A sliding stage runs out sideways under a ceiling plate, and we need something to close each end of the fixed stage above it, so that dirt stays in and fingers stay out. Datum: middle of the slide (x) and underside of the ceiling plate (z).

Two steel tracks pass right through the closed plane. Each fills x 44 to 68 on its side, z −35 to −11. A groove 16.1 high and 11 deep, centred at z −23, opens outward. With the slide home, the moving stage's own end closure lies in the same plane and fills the space from x 14.5 to each track, also up to z −11; it travels with that stage. Everywhere else the moving stage stays below z −35; its plate there has windows 72 mm wide and 84 mm long along the middle.

The fixed stage offers M3 threads in its end faces at (−124, −27), (124, −27), (124, −8) and (0, −7). Room runs from x −135 to 154. There is no load beyond a knock in service. Clean room, wiped with alcohol. 600 a year.

This is a flat cover with a complicated edge and no load, so it is laser-cut from 3 mm 5052 sheet, with no bends, and powder-coated. The outline costs nothing extra on a laser.

It spans x −132 to 149 and reaches from 0.5 mm under the ceiling plate down to z −33.7. The edge follows everything that passes at a distance of 1.3 mm: close enough to shut the end while the slide is home, wide enough that coating and fitting errors don't rub.

A plain notch round each track would leave its groove open. So a tongue 13.5 mm high enters each groove to 1.3 mm from its floor, and the track slides past it.

The plate's middle fills the space between the tracks, to x ±42.7. A middle that left room for the moving closure would end at x ±13.2 and keep fingers out only while the slide is home: the closure goes with its stage, would leave an opening of about 31 by 25 mm beside each track, and on its return would shear past the edge. So the designer of the moving closure is asked to cut it back from x ±14.5 to the tracks, at x ±44. Without that the two overlap by 28.2 mm on each side and can't both be fitted. Even with both plates so cut, a finger in one of the moving stage's windows would be sheared under the plate's lower edge as the stage returns, and the end that the stage withdraws from stays open with any flat cover. So the drive must be locked off before hands go near either end.

Three of the screws have 3.4 mm round holes. The one in the upper corner has an upright slot 9 mm long. It is the only slot: a second one beside it would have no thread behind it and be only a hole of 3.4 by 9 mm for dirt to leave by.

CAD program (OpenSCAD, mm):

```openscad
// Fixed end plate.

$fn = 96;

PANEL = 3;
TRACK_GAP = 1.3;
END_SLOTS = [[124, -8]];  // in the upper corner of a fixed end plate
END_SLOT_L = 9;
TRACK = 24;
GROOVE = 16.1;
GROOVE_DEEP = 11;
UPPER_TRACK_X = 68;
MIDDLE_Z = [-47, -35];
MIDDLE_HALF = 132;
UPPER_TRACK_Z = MIDDLE_Z[1] + TRACK / 2;
CLEAR = 3.4;  // for M3
END_PLATE_SCREWS = [[-124, -27], [124, -27], [0, -7]];

function reversed(corners) = [for (i = [len(corners) - 1 : -1 : 0]) corners[i]];

// A symmetric outline from its right half.
function mirrored(corners) = concat(corners, [for (c = reversed(corners)) [-c[0], c[1]]]);

// The right half of the edge toward the tracks and the moving stage's closure, from the middle outward.
// It stands off the track by gap, and off its groove and lips by in_groove.
function upper_seam(gap, in_groove) =
    let (
        inner = UPPER_TRACK_X - TRACK - gap,  // the plate's middle fills the space between the tracks
        base = MIDDLE_Z[1] + gap,
        top = UPPER_TRACK_Z + TRACK / 2 + gap,
        face = UPPER_TRACK_X + in_groove,
        floor_x = UPPER_TRACK_X - GROOVE_DEEP + in_groove,
        // the tongue lies between sill and lip
        sill = UPPER_TRACK_Z - (GROOVE / 2 - in_groove),
        lip = UPPER_TRACK_Z + (GROOVE / 2 - in_groove)
    )
    [[inner, base], [inner, top], [face, top], [face, lip],
     [floor_x, lip], [floor_x, sill], [face, sill], [face, base]];

module slot(length, d) {
    hull()
        for (v = [-1, 1])
            translate([0, v * (length - d) / 2])
                circle(d = d);
}

module end_plate(corners, slots, holes) {
    rotate([90, 0, 0])
        linear_extrude(height = PANEL, center = true)
            difference() {
                polygon(corners);
                for (at = slots)
                    translate(at) slot(END_SLOT_L, CLEAR);
                for (at = holes)
                    translate(at) circle(d = CLEAR);
            }
}

seam = mirrored(reversed(upper_seam(TRACK_GAP, TRACK_GAP)));

end_plate(
    concat(seam, [
        [-MIDDLE_HALF, seam[0][1]], [-MIDDLE_HALF, -13], [-123, -13], [-123, -0.5],
        [149, -0.5], [149, -6], [139, -14], [139, seam[0][1]]
    ]),
    END_SLOTS,
    END_PLATE_SCREWS
);
```
